A belt bends the elbow of a robot arm through this pulley, which sits in a fork on the forearm's hollow axle. Distances are along the elbow axis from the belt's middle plane.
- Belt: HTD 5M, 9 wide, 1:1 from a drum of 49 teeth. Peak torque is 12 N m. The belt is slipped on from the positive side.
- The fork's cheeks, 53 across, have their inner faces at -8.7 and +6.3.
- A spacer ring, 33.8 across, stands on the bearing in each cheek; the pulley sits between the rings' faces at -7.2 and +4.8.
- The axle is 30 across, with six keyways 4.3 wide and 2.2 deep. It is pushed through after the pulley is in the fork.
- The joint to the axle must end up free of play, though nothing inside the cheeks' outline can then be reached.
- The cover's inside radius is 42. Make 100 a year.

The hard part is a joint without play in a place that can't be reached. Six keys, 4 mm wide, carry the torque: 12 N m puts 12 / 0.014 / 6 = 143 N on each, or 8 MPa on 2 × 9 mm. Epoxy then takes up their play. It is pressed in through a slanting hole that opens at radius 31, outside the cheeks' 26.5. A groove leads it round the bore to all keys, and it shows at a second hole opposite when the groove is full.

The hub is 14 mm long and clears each cheek by 0.5 mm. A recess 1 mm deep in each face centres a spacer, so the spacers alone set the pulley's place.

Only the negative side has a flange, so the belt slips on from the other. Eight 12 mm holes lighten the disc. The pulley is sintered in PA12 on its axis, which makes all teeth alike and forms the inner groove and slanting holes without further work.

The part in CadQuery (millimetres):

```python
"""Elbow pulley. The belt's middle plane lies at z = 94.7. A spacer in each face sets the pulley between the axle's bearings. Once the axle is home, epoxy is pressed into one slanting hole, outside the fork,
until it shows at the other: a groove leads it round the bore to all six keys"""

import math
import cadquery as cq

PLAY = 0.3
LEAD_IN = 0.5
HUB_BEARING = (30, 42, 7)


class HTD5:  # for the elbow
    pitch, width, land, groove, depth = 5, 9, 0.572, 1.7, 2.16  # land from the pitch line; radius and depth of a pulley's groove


ELBOW_TEETH = 49
ELBOW_BELT = 94.7
HUB_INNER_SEAT = 77
HUB_OUTER_SEAT = 103
HUB_KEYS = 6
ELBOW_PULLEY, PULLEY_SPACER, SPACER_D, GLUE_HOLE, GLUE_HOLE_AT = (86.5, 100.5), 3.5, 33.8, 2.5, 31


def level(z):
    return cq.Workplane("XY", origin=(0, 0, z))


def seat(d, floor, mouth):
    """A bore with a lead-in at its mouth."""
    lead_in = math.copysign(LEAD_IN, floor - mouth)
    return (
        cq.Workplane("XZ")
        .polyline([(0, floor), (d / 2, floor), (d / 2, mouth + lead_in), (d / 2 + LEAD_IN, mouth), (0, mouth)])
        .close()
        .revolve(360, (0, 0, 0), (0, 1, 0))
    )


def hub_keys(low, high):
    """The keys that enter the axle's keyways."""
    return level(low).polarArray(HUB_BEARING[0] / 2 - 0.5, 30, 360, HUB_KEYS).rect(3, 4).extrude(high - low)


def pitch_radius(teeth, belt):
    return teeth * belt.pitch / (2 * math.pi)


def toothed_rim(teeth, plane, belt):
    """The teeth of a pulley, a millimetre wider than its belt."""
    tip, width = pitch_radius(teeth, belt) - belt.land, belt.width + 1
    base = plane - width / 2
    grooves = level(base).polarArray(tip - belt.depth + belt.groove, 0, 360, teeth).circle(belt.groove).extrude(width)
    return level(base).circle(tip).extrude(width).cut(grooves)


def flange(teeth, plane, side, belt):
    face = plane + side * (belt.width + 1) / 2
    return level(face).circle(pitch_radius(teeth, belt) + 1.3).extrude(side)


(low, high), face = ELBOW_PULLEY, ELBOW_BELT + (HTD5.width + 1) / 2
floors, middle, r = (HUB_INNER_SEAT + HUB_BEARING[2] + PULLEY_SPACER, HUB_OUTER_SEAT - PULLEY_SPACER), (low + high) / 2, HUB_BEARING[0] / 2 + 1

pulley = (
    level(low)
    .circle(20)
    .extrude(high - low)
    .union(flange(ELBOW_TEETH, ELBOW_BELT, -1, HTD5))  # the belt goes on over the other edge
    .union(toothed_rim(ELBOW_TEETH, ELBOW_BELT, HTD5))
    .cut(level(low).polarArray(28, 0, 360, 8).circle(6).extrude(high - low))
)
for floor, mouth in zip(floors, ELBOW_PULLEY):
    pulley = pulley.cut(seat(SPACER_D + PLAY, floor, mouth))
pulley = (
    pulley.cut(seat(HUB_BEARING[0] + PLAY, floors[1], floors[0]))
    .union(hub_keys(floors[0] + LEAD_IN, floors[1]))
    .cut(level(middle - GLUE_HOLE / 2).circle(r + GLUE_HOLE / 2).extrude(GLUE_HOLE))
)
for turn in (22.5, 202.5):
    x, y = math.cos(math.radians(turn)), math.sin(math.radians(turn))
    slant = cq.Plane(
        origin=(r * x, r * y, middle),
        xDir=(-y, x, 0),
        normal=((GLUE_HOLE_AT - r) * x, (GLUE_HOLE_AT - r) * y, face - middle),
    )
    pulley = pulley.cut(cq.Workplane(slant).circle(GLUE_HOLE / 2).extrude(GLUE_HOLE_AT))

result = pulley
```
